A conveyor's drive drum is a primed steel tube, 70 mm in diameter and 206 mm long, welded to a shaft with centre holes in its ends; this part covers the tube, grips the belt and keeps it in the middle. The belt is 200 mm wide, may wander 4 mm each way, runs dry in dusty air for 4,000 h a year, and pulls with 480 N in each of its two runs. The finished drum must measure 80 mm across its middle, run true with the shaft's bearing seats and turn in a space 210 mm wide, and 80 drums are made a year.

Grip on a dry belt calls for an elastic cover, and centring calls for a crown. A cast polyurethane tube does both: it is bonded on too thick and too long, then turned between the shaft's centres, so that errors of tube, weld and glue don't reach the surface.

- **Crown:** the middle 88 mm is straight at 80 mm diameter. Over the last 60 mm at each end the radius falls by 0.4 mm, which steers the belt back.
- **Width:** 208 mm carries the belt through its 4 mm of drift and leaves 1 mm free at each side.
- **Bore:** 70.3 mm leaves 0.15 mm all round for primer and glue. A 1 mm lead-in at the end that goes on first rides over the glue instead of scraping it off.
- **Bond:** the belt can't drag the rim with more than its two runs' 960 N. At the bond's radius of 35 mm, against the rim's 40 mm, that is 1,097 N. The belt wraps half the drum, so it falls on 3.14 x 35 x 200 mm, which makes 0.05 MPa of shear on average.

The model, in OpenSCAD:

```openscad
// Drum lagging. The end at -z goes on first, and its lead-in rides up on the glue.

$fn = 192;

BELT_W = 200;
DRUM_D = 80;
DRUM_L = BELT_W + 8;
CROWN = 0.4;  // crown 1% of the diameter
CROWN_L = 60;
END_CHAMFER = 1;
DRUM_TUBE_D = 70;
LAGGING_BORE = DRUM_TUBE_D + 0.3;

CROWNED = [
    [DRUM_D / 2 - CROWN, -DRUM_L / 2],
    [DRUM_D / 2, CROWN_L - DRUM_L / 2],
    [DRUM_D / 2, DRUM_L / 2 - CROWN_L],
    [DRUM_D / 2 - CROWN, DRUM_L / 2]
];

bore = LAGGING_BORE / 2;
end = DRUM_L / 2;

rotate_extrude()
    polygon(concat(CROWNED, [
        [bore, end],
        [bore, END_CHAMFER - end],
        [bore + END_CHAMFER, -end]
    ]));
```
